We need a cover for a camera drone's upper deck: it shields the electronics from knocks and lets coloured lamps shine through. Datum: top of the lower deck, centre line; x left, y aft, z up, in mm.

- Front: a square 2.4 mm soft peg on each side at (y −38.9, z 22), reaching x = ±16, for a snap fit from above. The upper deck, top at z = 13.5, can carry the edge near (±16, −34).
- Tail: a soft bar 16.6 wide takes a 2.2 mm tapping screw from each side at (y 35.7, z 20.9).
- Video unit: 37.8 wide, y −21.5 to 22.5, top at z = 28.4, its front and rear top edges rounded 3 mm. Two cable ties round it, at y = −13 and 9, reach z = 29.2. It gives off 7 W; leave its sides in the air.
- Lamp board: 10 × 37, centred at y = 0.5, top at z = 30.8, wires to 31.4.
- Antenna holders, 7.4 across, start at (±14.2, 28.7, 27.8), pointing 34° outward from aft and 23° up. Their cables come from inside.
- The camera, 21 wide, looks out in front; as it tilts, its body swings back to y = −34 and up to z = 28.

3,000 a year, handled roughly.

Polycarbonate passes light and takes knocks, and this curved shell suits injection moulding. The wall is 1.2 mm.

A narrow spine, 36 mm high at most, covers the lamp board. Over most of the video unit the rim runs at z = 29.7, 1.3 mm above the box and 0.5 mm above the ties, so the box's sides are open to the air. At the front the skirt drops to the deck and stands on it. A faired shoulder on each side leads out to the antenna holder and hides its cable.

The peg windows are 2.8 mm long but only 2.5 mm high: free lengthwise, snug in height, so the nose has little play. At the tail, thickened pads reach from the bar's sides to x = ±10.6 and give the screw heads a flat seat round 2.4 mm holes.

The mould opens upward. The walls flare 6° toward the rim, and the edge of the nose arch leans 4° so that the mould halves can shut on each other there. Only the side windows and screw holes need slides. Upright, the tail pads' flat faces would drag in the mould over about 4.5 mm of height outside and up to 6 mm inside. So the inner ones and their edges open 1° toward the rim; that shifts the faces by less than 0.05 mm against the bar's sides, which the soft bar takes up. The outer ones stay upright to seat the screw heads squarely, and the screw holes' slides form them, edges and all.

The model, in CadQuery:

```python
"""Canopy."""

import math
import cadquery as cq

SIDES = (1, -1)
TAPPER_CLEAR = 2.4
STANDOFF_L = 12
TOP_T = 1.5
TOP = STANDOFF_L + TOP_T
CHEEK_IN = 10.5
PEG = 2.4
PEG_AT = (-38.9, 22)
PEG_PLAY = (0.4, 0.1)
HORN_ROOT, HORN_YAW, HORN_RISE = (14.2, 28.7, 27.8), 34, 23
TAIL_SCREW, TAIL_SEAT, TAIL_PAD = (35.7, 20.9), 8.3, 10.6
DRAFT = 1
CANOPY_WALL, CANOPY_FLARE = 1.2, 6
CANOPY_ROWS = [(-45, 31.5, 0, 15.4, 8, 2.9, 20), (-37, 34, 0, 15.6, 10, 2.6, 22), (-29, 35.5, 0, 15.3, 11, 2.4, 23),
               (-21, 36, 0, 14.1, 10, 2.3, 22), (-13, 35.9, 0, 12.8, 9, 2.2, 19), (-5, 35.6, 0, 11.9, 8, 2.1, 16),
               (3, 35.2, 0, 11.2, 7.5, 2.1, 14), (11, 34.6, 0, 10.6, 7, 2.1, 13), (19, 33.8, 3, 10.2, 7, 2.1, 13),
               (26.5, 32.7, 11, 10, 7, 2.1, 13), (33.5, 30.6, 26, 9.9, 7, 2.2, 13), (39.3, 26.8, 46, 9.9, 7, 2.2, 13),
               (43.2, 21.4, 68, 10, 7, 2.2, 13), (44.5, 15, 90, 10.3, 7, 2.2, 13)]
BROW, BROW_SLOPE, BROW_R, BROW_BLEND = (-37.5, 30.9), 15, 50, 4
CANOPY_RIM = [(-42.3, 32), (-41.6, 20), (-39.1, TOP), (-31.6, TOP), (-26.5, 22), (-19.5, 29.7),
              (11, 29.7), (20, 28.8), (27, 27.8), (32.7, 27.8), (33.3, 18.5), (46, 18.5)]
RIM_RADII = {1: 5, 2: 2, 3: 3, 4: 20, 5: 6, 9: 1.5}
ARCH_Y, ARCH_R, CANOPY_CLEAR = -36.3, 12.5, 40
SHUT_OFF = 4  # the lean of the arch's edge, below which the mould's halves shut on each other
SHOULDER_START, SHOULDER_R = (8, 5, 28.6), (2.2, 4.1)
BLEND_ROWS = [(8, (8.5, 31.6), (9.3, 30.9), (10, 30.4)), (16, (7.3, 31.8), (8.8, 31.1), (10.4, 31.1)),
              (22, (7.1, 31.1), (8.8, 30.4), (10.6, 30.9)), (30.4, (7, 29.4), (9.1, 28.6), (11, 29.7))]


def polar(radius, angle):
    return cq.Vector(radius * math.cos(math.radians(angle)), radius * math.sin(math.radians(angle)), 0)


def slope(angle):
    return math.tan(math.radians(angle))


def standing(at=0):
    """Workplane across x: its x is the aircraft's y, its y the height."""
    return cq.Workplane("YZ", origin=(at, 0, 0))


HORN_WAY = (polar(1, 90 - HORN_YAW) + cq.Vector(0, 0, slope(HORN_RISE))).normalized()
HORN = cq.Plane(origin=HORN_ROOT, xDir=polar(1, -HORN_YAW), normal=HORN_WAY)


def canopy_section(y, z, lean, half, rise, n, depth, wall):
    """An arch on two flaring walls, hung from the crown at (y, z) and leaning back; wall moves it inward."""
    flare, fine = slope(CANOPY_FLARE), []
    for k in range(201):
        height = math.sin(k * math.pi / 400) ** (2 / n)
        across = (half - flare * rise * height) * max(math.cos(k * math.pi / 400), 0) ** (2 / n)
        fine.append(cq.Vector(across, rise * (height - 1), 0))
    fine = [cq.Vector(half + flare * (depth - rise), -depth, 0), *fine]
    fine += [cq.Vector(-p.x, p.y, 0) for p in fine[-2::-1]]
    run = [0]
    for a, b in zip(fine, fine[1:]):
        run.append(run[-1] + (b - a).Length)

    def at(s):
        i = min(max(sum(r <= s for r in run) - 1, 0), len(fine) - 2)
        return fine[i] + (fine[i + 1] - fine[i]) * ((s - run[i]) / (run[i + 1] - run[i]))

    points = []
    for s in (run[-1] * k / 20 for k in range(21)):
        along = (at(s + 0.2) - at(s - 0.2)).normalized()
        points.append(at(s) + cq.Vector(-along.y, along.x, 0) * wall)
    plane = cq.Plane(origin=(0, y, z), xDir=(1, 0, 0),
                     normal=(0, -math.cos(math.radians(lean)), math.sin(math.radians(lean))))
    arch = cq.Edge.makeSpline(points, parameters=list(range(21)))
    return cq.Wire.assembleEdges([arch, cq.Edge.makeLine(points[-1], points[0])]).moved(cq.Location(plane))


def above_rim(top, reach):
    """All that lies over the canopy's rim, seen from the side."""
    outline = [*CANOPY_RIM, (CANOPY_RIM[-1][0], top), (CANOPY_RIM[0][0], top)]
    side = standing(-reach).polyline(outline).close().extrude(2 * reach)
    for corner, radius in RIM_RADII.items():
        side = side.edges(cq.selectors.NearestToPointSelector((0, *CANOPY_RIM[corner]))).fillet(radius)
    return side


def shoulder_blend():
    sections = []
    for y, spine, floor, shoulder in BLEND_ROWS:
        sections.append(
            cq.Workplane("XZ", origin=(0, y, 0))
            .moveTo(*spine)
            .threePointArc(floor, shoulder)
            .lineTo(shoulder[0], HORN_ROOT[2] - 1)
            .lineTo(spine[0], HORN_ROOT[2] - 1)
            .close()
            .val()
        )
    return cq.Workplane(obj=cq.Solid.makeLoft(sections))


def canopy_body(wall):
    """The canopy as a solid, or with a wall the room inside it: spine, sloping brow, a shoulder to each antenna holder and the tail screws' pads."""
    sections = [canopy_section(*row, wall) for row in CANOPY_ROWS]
    side = above_rim(CANOPY_CLEAR, 30)
    way = cq.Vector(*HORN_ROOT) - cq.Vector(*SHOULDER_START)
    brow = cq.Plane(origin=(0, *BROW), xDir=(1, 0, 0), normal=(0, 1, slope(BROW_SLOPE)))

    shoulders = cq.Workplane(obj=cq.Solid.makeCone(
        SHOULDER_R[0] - wall, SHOULDER_R[1] - wall + 0.25, way.Length + 3, cq.Vector(*SHOULDER_START), way))
    if not wall:
        shoulders = shoulders.union(shoulder_blend())
    beyond_horn = cq.Workplane(HORN).workplane(offset=-0.2).rect(100, 100).extrude(50)
    shoulders = shoulders.cut(beyond_horn).mirror("YZ", union=True)

    brow_round = cq.Workplane(brow).workplane(offset=-120).moveTo(0, BROW_R).circle(BROW_R - wall).extrude(240)
    body = cq.Workplane(obj=cq.Solid.makeLoft(sections)).intersect(brow_round).intersect(side)
    crown = body.faces("%CYLINDER").sort(lambda f: f.Area())[-1]
    body = crown.edges().filter(lambda e: e.Center().y > BROW[0]).fillet(BROW_BLEND - wall)
    body = body.union(shoulders)
    for s in SIDES:
        if wall:  # the pads' inner faces and edges open toward the rim
            seat = cq.Plane(origin=(s * TAIL_SEAT, *TAIL_SCREW), xDir=(0, 1, 0), normal=(1, 0, s * slope(DRAFT)))
            low, high = 5.4 / 2 - 25 * slope(DRAFT), 5.4 / 2
            pad = (
                cq.Workplane(seat)
                .polyline([(-low, -12.5), (low, -12.5), (high, 12.5), (-high, 12.5)])
                .close()
                .extrude(s * 5)
            )
            body = body.cut(pad)
        else:  # the screw holes' slides form the outer ones
            pad = (
                standing(s * (TAIL_SEAT - 1))
                .moveTo(TAIL_SCREW[0], TAIL_SCREW[1] - 5)
                .slot2D(10 + 4.4, 4.4, 90)
                .extrude(s * (TAIL_PAD - TAIL_SEAT + 1))
            )
            body = body.union(pad)
    arch = cq.Solid.makeCone(
        ARCH_R - 30 * slope(SHUT_OFF), ARCH_R + 30 * slope(SHUT_OFF), 60,
        cq.Vector(0, ARCH_Y - ARCH_R, BROW[1] - 30), cq.Vector(0, 0, 1))
    return body.intersect(side).cut(cq.Workplane(obj=arch))


def canopy_pins(side):
    """What leaves the window for the soft peg and the hole for the tail screw."""
    peg = standing(side * CHEEK_IN).moveTo(*PEG_AT).rect(PEG + PEG_PLAY[0], PEG + PEG_PLAY[1]).extrude(side * 40)
    screw = standing(side * (TAIL_SEAT - 1)).moveTo(*TAIL_SCREW).circle(TAPPER_CLEAR / 2).extrude(side * 40)
    return peg.union(screw)


def make_canopy():
    canopy = canopy_body(0).cut(canopy_body(CANOPY_WALL))
    for s in SIDES:
        canopy = canopy.cut(canopy_pins(s))
    return canopy


result = make_canopy()
```
